One side of a battery box under a drone, the side that the door latches onto. Take the wall's front edge and its mid-height as datum.

The plates above and below are 110 mm apart and 2 mm thick. Both have slots, 12.8 x 1.8 mm with round ends, centred 25, 120 and 215 mm from the front. The rear wall's face is at 236.5 mm. A 6 mm post touches the inner face, its axis 3 mm behind the front edge.

Two latch keepers lie on the outside, centred 20.5 mm above and 26.5 mm below mid-height. Each has two holes for M2.5 screws, 10 and 17 mm from the front. Allow 50 N of latch pull on each, forward and inward. The packs may lean on the wall, but the floor's weight hangs on posts. Order quantity is 200 a year.

The posts hold the floor up, so this wall only has to keep the packs in and hold the keepers. A flat 1.5 mm carbon plate does that, routed to 236.5 x 110 mm. It fits the slots with 0.3 mm of play.

Three 10 mm tabs on the top edge and three on the bottom locate it between the plates, so the wall itself needs no screws there. Their roots have 0.8 mm radii.

The latches pull the front edge inward. The post behind that edge backs it, so I bring the wall fully forward to cover the post and do not thicken it. Four 2.7 mm holes take the keepers' M2.5 screws. The nearest row is 7 mm behind the post's axis, which leaves room for nuts on the inside.

The model, in FreeCAD:

```python
"""Latch wall, drawn lying flat: x runs to the rear, with its zero 120 mm behind the front edge; y runs up from mid-height, z outward from the inner face."""

import FreeCAD as App
import Part
from FreeCAD import Vector

CLEAR = {2.5: 2.7, 3: 3.2}
MID = 510  # height of the body's middle plane
PLATE = 2
WALL = 1.5
BODY_GAP = 44
BODY_HALF = BODY_GAP / 2 + PLATE
TAB = 10
TAB_R = 0.8
BOX_HEIGHT = 110
BOX_BACK = 118
BOX_Z = MID - BODY_HALF - BOX_HEIGHT / 2
FLOOR_Y = 240
FLOOR_T = 2
FLOOR_Z = MID - BODY_HALF - BOX_HEIGHT - FLOOR_T
SIDE_ENDS = (-FLOOR_Y / 2, BOX_BACK - WALL)
SIDE_TABS = (-95, 0, 95)
DOOR_HEIGHT = 108
DOOR_Z = FLOOR_Z + DOOR_HEIGHT / 2
DOOR_FACE = -FLOOR_Y / 2 - WALL
LATCH_Z = (-23.5, 23.5)
KEEPER_SCREWS = (11.5, 18.5)


def near(solid, *points):
    """The wall's upright edges at these points."""
    middles = [Vector(x, y, WALL / 2) for x, y in points]
    return [e for e in solid.Edges if any(e.CenterOfMass.distanceToPoint(m) < 0.01 for m in middles)]


def screw_holes(places, d=CLEAR[3]):
    return [Part.makeCylinder(d / 2, WALL + 2, Vector(x, y, -1)) for x, y in places]


def tabbed_wall(ends, height, tabs):
    """A wall with tabs that stand in the plates above and below it."""
    wall = Part.makeBox(ends[1] - ends[0], height, WALL, Vector(ends[0], -height / 2, 0))
    wall = wall.multiFuse([
        Part.makeBox(TAB, height + 2 * PLATE, WALL, Vector(x - TAB / 2, -height / 2 - PLATE, 0))
        for x in tabs
    ]).removeSplitter()
    corners = [(x + i * TAB / 2, j * height / 2) for x in tabs for i in (-1, 1) for j in (-1, 1)]
    return wall.makeFillet(TAB_R, near(wall, *corners))


holes = [(DOOR_FACE + y, z) for y in KEEPER_SCREWS for z in LATCH_Z]

wall = tabbed_wall(SIDE_ENDS, BOX_HEIGHT, SIDE_TABS)
wall = wall.cut(screw_holes([(y, DOOR_Z - BOX_Z + z) for y, z in holes], CLEAR[2.5]))

result = wall
Part.show(result)
```
